A servo motor drives a lathe turret through two gear pairs. This is the wheel of the first pair. Positions run rearward from the rear face of the bearing in front of it.

- Motor pinion: module 1, 17 teeth, 20 degrees, 51 mm from the wheel's axis, teeth from 24 to 36 mm.
- Motor torque: 7.2 N m at peak, both ways.
- Shaft: 18.01 mm diameter up to 34.5 mm. Its 6 mm wide key, with round ends, lies at 10 to 30 mm and stands 2.5 mm proud.
- The wheel fills the space between the bearing's inner ring, 29.5 mm outside, and a spacer at 35 mm. It must not rub on the bearing's rollers or outer ring.
- Room about the axis: 46 mm radius, but 38 mm over the first 10 mm, beside the disc springs.
- It runs in gear oil.
- 500 a year.

A 51 mm centre distance at module 1 gives 2 x 51 - 17 = 85 teeth, a reduction of 5 to 1. The wheel then carries 7.2 x 5 = 36 N m.

- **Rim at the rear end, 10 mm wide.** It lies at 25 to 35 mm, so the pinion overlaps it by 1 mm on each side. The tooth load is 7.2 / 0.0085 = 850 N, about 850 / 10 x 2.2 = 190 MPa at the root.
- **Hub, 36 mm diameter.** It passes the disc springs and leaves 6.2 mm of steel over the keyway. It is smaller than the 82.5 mm root circle, so the hob runs out freely.
- **Nose, 28 mm diameter and 2 mm long.** Only this touches the bearing, on its inner ring.
- **Keyway, 6 mm wide and 2.8 mm deep.** The key's 14 mm of straight flank carries 36 / 0.009 = 4 kN, about 114 MPa.

The blank is turned from 16MnCr5, hobbed and case-hardened for the teeth.

CAD program (CadQuery, mm):

```python
"""Lay wheel."""

import cadquery as cq
from math import acos, cos, degrees, pi, radians, sin, tan

EDGE = 0.5


def polar(r, angle, about=(0, 0)):
    return about[0] + r * cos(radians(angle)), about[1] + r * sin(radians(angle))


WHEEL, BACKLASH = (1, 85), 0.08
TIP = WHEEL[0] * (WHEEL[1] + 2)
TOOTHED = (25, 35)  # from, to
WHEEL_BORE = 18
WHEEL_L = TOOTHED[1]
KEY = (20, 6)
KEYWAY = 2.8
WHEEL_OUT = [
    (28 / 2 - EDGE, 0),
    (28 / 2, EDGE),
    (28 / 2, 2),
    (36 / 2 - EDGE, 2),
    (36 / 2, 2 + EDGE),
    (36 / 2, TOOTHED[0]),
    (TIP / 2 - EDGE, TOOTHED[0]),
    (TIP / 2, TOOTHED[0] + EDGE),
    (TIP / 2, WHEEL_L - EDGE),
    (TIP / 2 - EDGE, WHEEL_L),
]
WHEEL_IN = [
    (WHEEL_BORE / 2 + EDGE, 0),
    (WHEEL_BORE / 2, EDGE),
    (WHEEL_BORE / 2, WHEEL_L - EDGE),
    (WHEEL_BORE / 2 + EDGE, WHEEL_L),
]


def cut_spur_teeth(body, module, teeth):
    """Involute teeth of 20 degrees, one of them on +X."""
    r, pressure = module * teeth / 2, radians(20)
    base, root, tip = r * cos(pressure), r - 1.25 * module, r + 1.1 * module

    def flank(radius, side):
        roll = acos(min(base / radius, 1))
        return polar(radius, side * degrees(pi / 2 / teeth + BACKLASH / 2 / r + tan(roll) - roll - tan(pressure) + pressure))

    low = max(base, r - module)
    feet = [(root, flank(root, side)[1] - side * 0.1 * module) for side in (-1, 1)]
    gap = (
        cq.Workplane("XY")
        .moveTo(*flank(low, -1))
        .lineTo(*feet[0])
        .lineTo(*feet[1])
        .lineTo(*flank(low, 1))
        .threePointArc(flank(r, 1), flank(tip, 1))
        .lineTo(tip + module, 0)
        .lineTo(*flank(tip, -1))
        .threePointArc(flank(r, -1), flank(low, -1))
        .close()
        .extrude(TOOTHED[1])
        .val()
    )
    gaps = (
        cq.Workplane("XY")
        .polarArray(0, 180 / teeth, 360, teeth)
        .eachpoint(lambda loc: gap.moved(loc))
    )
    return body.cut(gaps)


wheel = (
    cq.Workplane("XZ")
    .polyline(WHEEL_OUT + WHEEL_IN[::-1])
    .close()
    .revolve(360, (0, 0), (0, 1))
)
wheel = cut_spur_teeth(wheel, *WHEEL)
keyway = cq.Workplane("XY").box(
    WHEEL_BORE / 2 + KEYWAY, KEY[1], WHEEL_L, centered=(False, True, False)
)

result = wheel.cut(keyway)
```
